- Holds the fixed axle of a pool cleaner's rear wheel and sets its belt's tension.
- Datum: axle centreline and outer face of the frame's 3 mm side wall.
- Axle: 8 mm steel, with a groove 3 mm wide and 6.8 mm across, centred 14.2 mm inward. A clip groove starts 25.4 mm inward.
- Deck: 6.5 mm below the axle, meeting the wall in a 1.2 mm radius.
- Two 4.2 × 19 screws with 1 mm washers, 9.5 mm inward, 9.5 mm behind and 28.5 mm ahead of the axle. They need 9 mm in the deck.
- Travel: 1.2 mm forward and back.
- The wheel's stack bears on this piece at the wall's outer face, through a notch 15.4 mm wide.
- Loads: 102 N forward from the belt, 5 mm outside the wall; 30 N upward at the tyre, 39 mm outside.
- Chlorinated water; 40,000 a year.

The axle must not work loose under a load that overhangs by 39 mm. The block is therefore moulded round it in PBT-GF30, and the plastic fills the groove and locks it endways.

The body is a tray 50 mm long, 22 mm deep and 9 mm high, which leaves 9 mm of each screw for the deck. Its floor is 2.5 mm thick, and a barrel with about 2 mm of wall surrounds the axle. An 11 mm nose runs out through the notch as the shoulder for the wheel's stack.

The 30 N at the tyre tips the block about its inner edge, where the rounding ends: 30 × 62.7 / 14.2 = 132 N on the two screws, about 99 N of it on the nearer. Slots of 4.6 × 7 mm allow the travel, but a fully round barrel would meet the nearer screw's washer, 7.4 mm across, when the block has moved back by only 9.5 - 3.7 - 5.6 = 0.2 mm, not 1.2 mm. The barrel's rear flank is therefore cut back above the tray's top to a flat 4.1 mm behind the axle's centreline, from 5 to 14 mm inward. With the block fully back, this also clears the screw's 8 mm head, by 9.5 - 4 - 1.2 - 4.1 = 0.2 mm. The flat's foot, 2.5 mm above the centreline, is rounded to 0.3 mm, which leaves √(4.4² + 2.8²) - 0.3 - 4 = 0.9 mm of plastic beside the axle. Friction under the washers alone holds the belt's pull, which needs a test. The lower edge is rounded to 1.5 mm to clear the frame's corner.

CAD program (CadQuery, mm):

```python
"""Rear axle block."""

import math
import cadquery as cq

DRAFT = 1
LEAST_DRAFT = 0.75
TYRE_D = 175
AXLE_Z = TYRE_D / 2
DECK_Z = 81
FRAME_WALL = 3
FRAME_RIGHT = 53
BLOCK_Y, BLOCK_SCREWS, BLOCK_H, BLOCK_DEPTH, BLOCK_SLIDE = 43.5, (9.5, -28.5), 9, 22, 1.2
BLOCK_NOSE_D = 11
BLOCK_CORNER_R = 1
BLOCK_FOOT_R = 1.5
CLEAR_D = 4.6
SCREW_HEAD_D = 8
SHAFT_D = 8

BLOCK_FACE = FRAME_RIGHT - FRAME_WALL - 0.2
BLOCK_MID = BLOCK_FACE - BLOCK_DEPTH / 2
BLOCK_ROW = BLOCK_Y - BLOCK_MID  # where its screws stand
STUB_KEY_W, STUB_KEY_D = 3, 6.8


def is_crease(edge, part):
    """Whether two faces of a body meet sharply at an edge."""
    faces = edge.ancestors(part, "Face").Faces()
    middle = edge.positionAt(0.5)
    one, two = faces[0].normalAt(middle), faces[-1].normalAt(middle)
    return math.degrees(one.getAngle(two)) > 20


def screw_slots(margin=0):
    """The outlines of the two screw slots, so much further out."""
    reach = CLEAR_D / 2 + BLOCK_SLIDE
    return (
        cq.Sketch()
        .push([(x, BLOCK_ROW) for x in BLOCK_SCREWS])
        .rect(2 * (reach + margin), CLEAR_D + 2 * margin)
        .reset()
        .vertices()
        .fillet(CLEAR_D / 2 - 0.1 + margin)
        .reset()
    )


# The tray is moulded round a stub axle; its origin lies in the stub's key groove.
foot, barrel, half = DECK_Z - AXLE_Z, SHAFT_D / 2 + 2.4, BLOCK_DEPTH / 2
top, nose = foot + BLOCK_H, FRAME_RIGHT - BLOCK_MID
near, far = BLOCK_SCREWS

plan = cq.Wire.makePolygon(
    [
        cq.Vector(x, y, 0)
        for x, y in (
            (near + 6, half),
            (far - 6, half),
            (far - 6, BLOCK_ROW - 4),
            (-7, -half),
            (7, -half),
            (near + 6, BLOCK_ROW - 5),
        )
    ],
    close=True,
)
plan = plan.fillet2D(3, [v for v in plan.Vertices() if v.Y > -1])
plan = plan.fillet2D(4, [v for v in plan.Vertices() if v.Y < 0.01 - half])

posts = (
    cq.Workplane("XY", origin=(0, 0, foot))
    .placeSketch(screw_slots(2.6))
    .extrude(top + 2 - foot, taper=DRAFT)
)
strip = (
    cq.Workplane("XY", origin=(0, 0, foot))
    .rect(2 * barrel, 4 * BLOCK_DEPTH)
    .extrude(top + 2 - foot, taper=DRAFT)
)
pockets = (
    cq.Workplane(obj=plan.offset2D(-2)[0])
    .translate((0, 0, top + 1))
    .toPending()
    .extrude(foot + 2.5 - (top + 1), taper=DRAFT)
    .cut(posts)
    .cut(strip)
)
hollows = pockets.val()
pockets = (
    pockets.edges()
    .filter(lambda e: e.Center().z < top and is_crease(e, hollows))
    .fillet(BLOCK_CORNER_R)
)

# on the barrel; it clears the nearer screw's washer and head when the belt is drawn tight
room = SCREW_HEAD_D / 2 + 0.2
flat_x = near - BLOCK_SLIDE - room
flat = (
    cq.Workplane("XY", origin=(flat_x, BLOCK_ROW, top + 3))
    .rect(barrel - flat_x, 2 * (room + 0.3), centered=(False, True))
    .extrude(-3, taper=LEAST_DRAFT)
    .faces("<Z")
    .edges("<X")
    .fillet(0.3)  # the plastic beside the axle is thinnest here
)

# its nose is the wheel's shoulder
axle_barrel = (
    cq.Workplane("XY")
    .polyline(
        [
            (0, 0.3 - half),
            (barrel - 1.2, 0.4 - half),
            (barrel - 0.3, 1.5 - half),
            (barrel - 0.3, half - 0.5),
            (BLOCK_NOSE_D / 2, half + 0.3),
            (BLOCK_NOSE_D / 2, nose - 0.03),
            (0, nose + 0.07),
        ]
    )
    .close()
    .revolve(360, (0, 0, 0), (0, 1, 0))
)

# for tensioning the belt
slots = (
    cq.Workplane("XY", origin=(0, 0, top + 0.5))
    .placeSketch(screw_slots())
    .extrude(foot - 0.5 - (top + 0.5), taper=LEAST_DRAFT)
)

# the stub axle, with its key groove
stub = (
    cq.Workplane("XY")
    .polyline(
        [
            (0, -half - 1),
            (SHAFT_D / 2, -half - 1),
            (SHAFT_D / 2, -STUB_KEY_W / 2),
            (STUB_KEY_D / 2, -STUB_KEY_W / 2),
            (STUB_KEY_D / 2, STUB_KEY_W / 2),
            (SHAFT_D / 2, STUB_KEY_W / 2),
            (SHAFT_D / 2, nose + 1),
            (0, nose + 1),
        ]
    )
    .close()
    .revolve(360, (0, 0, 0), (0, 1, 0))
)

tray = (
    cq.Workplane(obj=plan)
    .toPending()
    .extrude(foot, taper=DRAFT)
    .faces("<Z")
    .edges()
    .fillet(BLOCK_FOOT_R)  # it clears the rounded corner of the frame
    .union(cq.Workplane(obj=plan).toPending().extrude(top, taper=DRAFT))
    .cut(pockets)
    .union(axle_barrel)
    .cut(flat)
    .cut(slots)
)

result = tray.cut(stub)
```
